We need the round wall of a sealed gripper housing, 200 a year, wiped and splashed in use.

Datum: centre of the lower edge, z up. A 115.9 mm plate, 5 mm thick, closes each end, flush with the edges at z 0 and z 84. Each plate carries an O-ring of 1.5 mm cord on a 113.6 mm groove floor, to be squeezed about 20%. Four M4 screws in each plate pull the two together, and the wall takes that clamping force. The contents reach 111.5 mm across; keep the outside under 125 mm.

At 180° the wall carries an M8 panel socket at z 65, whose 12 mm flange seals against it from outside, and an M5 lamp with a 6 mm head at z 28. Both have nuts inside. The lower plate has a screw head, 5.5 mm across and 3 high, standing on it at radius 54.5, 90° round from the x axis. Use it to fix the wall's angle.

Starting from 6061 tube saves boring out a solid, and both ends can be turned true. The wall runs from 113 to 119 mm, 3 mm thick, which clears the contents by 0.75 mm a side.

Each end is bored to 116 mm for 5 mm. That gives the O-ring (116 - 113.6) / 2 = 1.2 mm, a 20% squeeze, and leaves a 1.5 mm shoulder for the plate to clamp. A small taper at the mouth leads the ring in.

The socket's flange can't seal on a curve. A 16 mm spot face, 1 mm deep on the centre line, is flat over its whole width and still leaves 2 mm of wall. The holes are 8.2 and 5.2 mm, 0.2 over their threads.

A round notch, 5.8 mm in diameter and 3.5 high, in the lower shoulder drops over the screw head, so the socket always faces the right way.

CAD program (FreeCAD, mm):

```python
"""Sleeve."""

import FreeCAD as App
import Part
from FreeCAD import Vector

SLEEVE_D, SLEEVE_H = 119, 84
SLEEVE_BORE = 113  # 3 mm wall
SEAT_D = 116  # the step that takes a plate at each end
PLATE_T = 5
EDGE, LEAD_IN = 0.3, 0.5
KEY_AT, KEY_NOTCH, KEY_NOTCH_H = (0, 54.5), 5.8, 3.5  # a screw's head in a notch of the lower shoulder clocks the sleeve
CONNECTOR_Z, LAMP_Z = SLEEVE_H - 19, SLEEVE_H - 56
SPOT_D, SPOT_R = 16, 58.5
CONNECTOR_D, LAMP_D, PORT_PLAY = 8, 5, 0.2  # M8 x 0.5 and M5 x 0.5 panel threads

r, bore, step_r = SLEEVE_D / 2, SLEEVE_BORE / 2, SEAT_D / 2
end = [(bore, PLATE_T), (step_r, PLATE_T), (step_r, LEAD_IN), (step_r + EDGE, 0), (r - EDGE, 0), (r, EDGE)]
profile = end + [(x, SLEEVE_H - z) for x, z in end[::-1]]
wire = Part.makePolygon([Vector(x, 0, z) for x, z in profile + profile[:1]])
sleeve = Part.Face(wire).revolve(Vector(0, 0, 0), Vector(0, 0, 1), 360)

outward = Vector(-1, 0, 0)
sleeve = sleeve.cut(Part.makeCylinder(SPOT_D / 2, 2 * (r - SPOT_R), Vector(-SPOT_R, 0, CONNECTOR_Z), outward))
for z, d in ((CONNECTOR_Z, CONNECTOR_D), (LAMP_Z, LAMP_D)):
    sleeve = sleeve.cut(Part.makeCylinder((d + PORT_PLAY) / 2, SLEEVE_D, Vector(0, 0, z), outward))
sleeve = sleeve.cut(Part.makeCylinder(KEY_NOTCH / 2, KEY_NOTCH_H, Vector(*KEY_AT, PLATE_T)))

result = sleeve.removeSplitter()
Part.show(result)
```
